- Datum: the arm's pivot axis at the case's inner face. Places are (rearward, up), in mm.
- Job: right-hand swinging arm of a robot vacuum; holds motor, gears and wheel axle. A cover closes it 11 outboard.
- Motor on the pivot, reaching inboard: 24.4 across, nose 6.4, two M3 threads 17 apart.
- Pivot: 27.7 hole in a wall 19 to 21 inboard; swings 25° down.
- Gears, from 2.4 outboard: tip radii 11.9 at (13.6, 5), 15.4 at (32.1, 7.1), 17.4 at (50, −5). The first two turn on 2 mm pins.
- Axle bush at (50, −5): 10 across, from 6.2 inboard to 1.8 outboard; the axle's 8 mm collar follows.
- Wheel: 62 across, 1.5 to 17 inboard.
- Spring: 7 N rearward at (3.5, 37).
- Stops: rib above the axle, 14.8 up, up to 14 N in driving, and far more when a foot on the lid bears on it; slot edge at (16.1, 30) when dropped. Switch lever at (16, 31.3 to 34.5), 7 outboard.
- Grease inside, hair outside; 100,000 a year.

One ABS moulding serves as gearbox and swinging arm. It is parted at its floor, so the gear room draws outboard and the motor sleeve inboard.

The sleeve round the motor ends in a 27.4 journal, which is the inner of the arm's two pivots. The motor's weight therefore stays on the axis and its leads hardly move. The sleeve's bore tapers to about 24.5 at the floor, where it centres the motor.

The bush sits in a 14.4 boss that reaches 4.7 into the wheel. The wheel's middle is 9.25 inboard, so it overhangs the bush by only 3. Six ribs in the bore are crushed as the bush goes in, which takes up moulding tolerance.

The outline follows the gears with walls of 1.5 to 1.8. Its round drum over the axle meets the upper stop, so the load has no fore-and-aft lever. Whether the drum's thin wall bears a foot on the lid is not yet shown.

A horn 38 high and 11 wide takes the lower stop and the switch. A 2.4 web braces it and carries the spring's eye.

The part in FreeCAD (millimetres):

```python
"""Right gear case: drawn as the left one, with x rearward, y up and z outboard, then mirrored, so that x runs forward."""

import math
import FreeCAD as App
import Part
from FreeCAD import Vector

THIN = 1.8
DRAFT, DEEP = 1, 0.6                    # degrees, on low and on tall walls
SMALL = (1.75, 2.4, 4.8)
CURB = [(94.5, -70.5), (131, -70.5), (131, 17.5), (114, 17.5), (114, 29.5), (94.5, 29.5)]
CASE_X = 113.5
AXLE = (50, -5)
HORN, HORN_T, HORN_EYE, WEB_T = 38, 3.8, (3.5, 37), 2.4
SLEEVE_D = 27.4
MOTOR_TURN = 110
CASE_SPLIT = 11
PIN_FLOOR = 0.9
LANE_A = (2.4, 7.8)
AXLE_D = 6
BUSH_D = 10
BUSH_Z = (-6.2, 1.8)
COLLAR = (2, 3)
PINION, FIRST, FIRST_PINION = (0.5, 12, 0.3), (0.5, 46, -0.3), (0.6, 12, 0.3)
SECOND, SECOND_PINION, OUTPUT = (0.6, 50, -0.3), (0.8, 12, 0.3), (0.8, 42, -0.3)


def polar(radius, angle, origin=(0, 0)):
    return origin[0] + radius * math.cos(math.radians(angle)), origin[1] + radius * math.sin(math.radians(angle))


def heading(p, q):
    return math.degrees(math.atan2(q[1] - p[1], q[0] - p[0]))


def apex(p, from_p, q, from_q):
    """The point at these distances from p and q, to the left of the way from p to q."""
    d = math.dist(p, q)
    return polar(from_p, heading(p, q) + math.degrees(math.acos((from_p ** 2 + d * d - from_q ** 2) / (2 * from_p * d))), p)


def inset(start, end, draft=DRAFT):
    """How far a drafted wall leans in between two levels."""
    return abs(end - start) * math.tan(math.radians(draft))


def disc(d, at, start, end, draft=DRAFT):
    """A round solid from one level to another; with draft it narrows toward the end."""
    base, way = Vector(at[0], at[1], start), Vector(0, 0, math.copysign(1, end - start))
    if draft:
        return Part.makeCone(d / 2, d / 2 - inset(start, end, draft), abs(end - start), base, way)
    return Part.makeCylinder(d / 2, abs(end - start), base, way)


def figure(points, z=0):
    return Part.makePolygon([Vector(x, y, z) for x, y in points + points[:1]])


def arc(at, r, a, b, z, turn):
    """An arc from angle a to angle b, counterclockwise if turn is 1, clockwise if it is -1."""
    sweep = turn * ((b - a) * turn % 360)
    return Part.Arc(*[Vector(*polar(r, a + sweep * part, at), z) for part in (0, 0.5, 1)]).toShape()


def blended(circles, blend, z, lean=0):
    """The outline round a chain of (centre, radius), with the nooks between them rounded by blend, drawn in by lean."""
    circle, angle, nooks = min(circles, key=lambda c: c[0][0] - c[1]), 180, []
    while len(nooks) < 2 or nooks[-1] != nooks[0]:
        at, r = circle
        ahead = [(apex(q, s + blend, at, r + blend), (q, s)) for q, s in circles if abs(r - s) < math.dist(at, q) < r + s + 2 * blend]
        nook, circle = min(ahead, key=lambda hit: (heading(at, hit[0]) - angle) % 360)
        angle = heading(circle[0], nook)
        nooks.append((nook, circle))
    edges = []
    for (before, (at, r)), (nook, (following, _)) in zip(nooks, nooks[1:]):
        edges.append(arc(at, r - lean, heading(at, before), heading(at, nook), z, 1))
        edges.append(arc(nook, blend + lean, heading(nook, at), heading(nook, following), z, -1))
    return Part.Wire(edges)


def blended_solid(circles, blend, start, end):
    return Part.makeLoft([blended(circles, blend, start), blended(circles, blend, end, inset(start, end))], True, True)


def pilots(places, mouth, floor, screw):
    """Cored holes for tapping screws, with a lead-in."""
    r, way = screw[0] / 2 + 0.03, math.copysign(1, floor - mouth)
    section = [(0, mouth), (r + 0.3, mouth), (r, mouth + 0.3 * way), (r - abs(floor - mouth) / 100, floor), (0, floor)]
    wire = Part.makePolygon([Vector(x, 0, z) for x, z in section + section[:1]])
    hole = Part.Face(wire).revolve(Vector(0, 0, 0), Vector(0, 0, 1), 360)
    return [hole.translated(Vector(x, y, 0)) for x, y in places]


def bush_seat(case, d, at, mouth, floor):
    """A drafted bore with six straight ribs, which the bush crushes as it goes in."""
    end = floor - math.copysign(min(7, abs(floor - mouth) - 0.6), floor - mouth)
    sections = []
    for z, lean in ((floor, 0), (end, inset(floor, end))):
        tip_x, back_x = d / 2 - 0.4 + lean * math.sqrt(2), d / 2 + 0.6 - lean
        half = back_x - tip_x
        sections.append(figure([(tip_x, 0), (back_x, -half), (back_x, half)], z))
    rib = Part.makeLoft(sections, True, True)
    ribs = [rib.rotated(Vector(0, 0, 0), Vector(0, 0, 1), a).translated(Vector(at[0], at[1], 0)) for a in range(0, 360, 60)]
    case = case.cut(disc(d + 0.45, at, mouth, floor))
    case = case.multiFuse(ribs).removeSplitter()
    return case.cut(disc(d - 0.2, at, mouth, floor, 0))


def span(a, b):
    return a[0] * (a[1] + b[1]) / 2


def tip(gear):
    return gear[0] * (gear[1] / 2 + 1 + gear[2])


FIRST_AT = polar(span(PINION, FIRST), 20)
SECOND_AT = apex(FIRST_AT, span(FIRST_PINION, SECOND), AXLE, span(SECOND_PINION, OUTPUT))
WHEEL_MOTOR_SCREWS = [polar(8.5, MOTOR_TURN + a) for a in (0, 180)]
WHEEL_ROOMS = [((0, 0), 11.8), (FIRST_AT, tip(FIRST) + 0.7), (SECOND_AT, tip(SECOND) + 0.7), (AXLE, tip(OUTPUT) + 0.7)]
CASE_SCREWS = [polar(WHEEL_ROOMS[k][1] + 3.5, a, WHEEL_ROOMS[k][0]) for k, a in ((2, 255), (1, 100), (3, 70))]


def case_inside(rooms):
    return blended_solid(rooms, 2, CASE_SPLIT, THIN)


def case_outside(rooms, screws=(), wall=1.7):
    return blended_solid([(at, r + wall) for at, r in rooms] + [(at, 2.9) for at in screws], 1.2, 0, CASE_SPLIT)


def case_half(case, rooms, screws, pins):
    """The deep half of a gear case."""
    case = case.fuse(case_outside(rooms, screws)).removeSplitter()
    case = case.cut(case_inside(rooms))
    case = case.multiFuse([disc(5, at, THIN, LANE_A[0] - 0.2, 0) for at in pins]).removeSplitter()
    case = case.cut([disc(1.98, at, PIN_FLOOR, LANE_A[0], 0) for at in pins])  # holds the pins until the cover shuts them in
    return case.cut(pilots(screws, CASE_SPLIT, 1.5, SMALL))


def axle_seat(case, at):
    """The seat of the axle's long bush; the bush stops on a ring in which the axle's collar turns."""
    case = case.fuse(disc(BUSH_D + 3.5, at, THIN, COLLAR[1] - 0.3, 0)).removeSplitter()
    case = bush_seat(case, BUSH_D, at, *BUSH_Z)
    return case.cut(disc(AXLE_D + 2.6, at, BUSH_Z[1], COLLAR[1], 0))


def spring_eye(at):
    """A tongue with a hole for the wheel spring's hook; it points along the spring."""
    y, z = at
    tongue = Part.makeBox(1.8, 3.7, WEB_T, Vector(y - 1.2, z - 3.7 / 2, 0))
    tongue = tongue.multiFuse([disc(3.7, (y - 1.2, z), 0, WEB_T, 0), disc(3.7, (y + 0.6, z), 0, WEB_T, 0)])
    return tongue.removeSplitter().cut(disc(1.5, at, 0, WEB_T, 0))


def make_left_gear_case():
    wall_x = CURB[0][0] + 0.5 - CASE_X

    # horn for the spring, the lower stop and the drop switch
    sections = []
    for level, lean in ((0, 0), (CASE_SPLIT, inset(0, CASE_SPLIT, DEEP))):
        x, y0, y1 = HORN_T / 2 - lean, 5 + lean, HORN - lean
        sections.append(figure([(-x, y0), (x, y0), (x, y1), (-x, y1)], level))
    horn = Part.makeLoft(sections, True, True)
    y, z = HORN_EYE
    web = figure([(0, 10), (CASE_SCREWS[1][0], 10), CASE_SCREWS[1], (y, z - 4), (y, z - 1), (0, z - 1)])
    web = Part.Face(web).extrude(Vector(0, 0, WEB_T))
    case = horn.multiFuse([web, spring_eye(HORN_EYE)]).removeSplitter()

    case = case_half(case, WHEEL_ROOMS, CASE_SCREWS, [FIRST_AT, SECOND_AT])

    # sleeve round the motor: the inner trunnion
    case = case.fuse(disc(SLEEVE_D + 2.2, (0, 0), 0, wall_x, DEEP)).removeSplitter()
    case = case.fuse(disc(SLEEVE_D, (0, 0), wall_x, wall_x - 3)).removeSplitter()
    case = case.cut(disc(25.25, (0, 0), wall_x - 3, 0))

    case = case.fuse(disc(BUSH_D + 4.4, AXLE, 0, BUSH_Z[0])).removeSplitter()
    case = axle_seat(case, AXLE)
    holes = [disc(6.5, (0, 0), 0, LANE_A[0], 0)] + [disc(3.2, at, 0, LANE_A[0], 0) for at in WHEEL_MOTOR_SCREWS]
    return case.cut(holes).removeSplitter()


part = make_left_gear_case()

result = part.mirror(Vector(0, 0, 0), Vector(1, 0, 0))
Part.show(result)
```
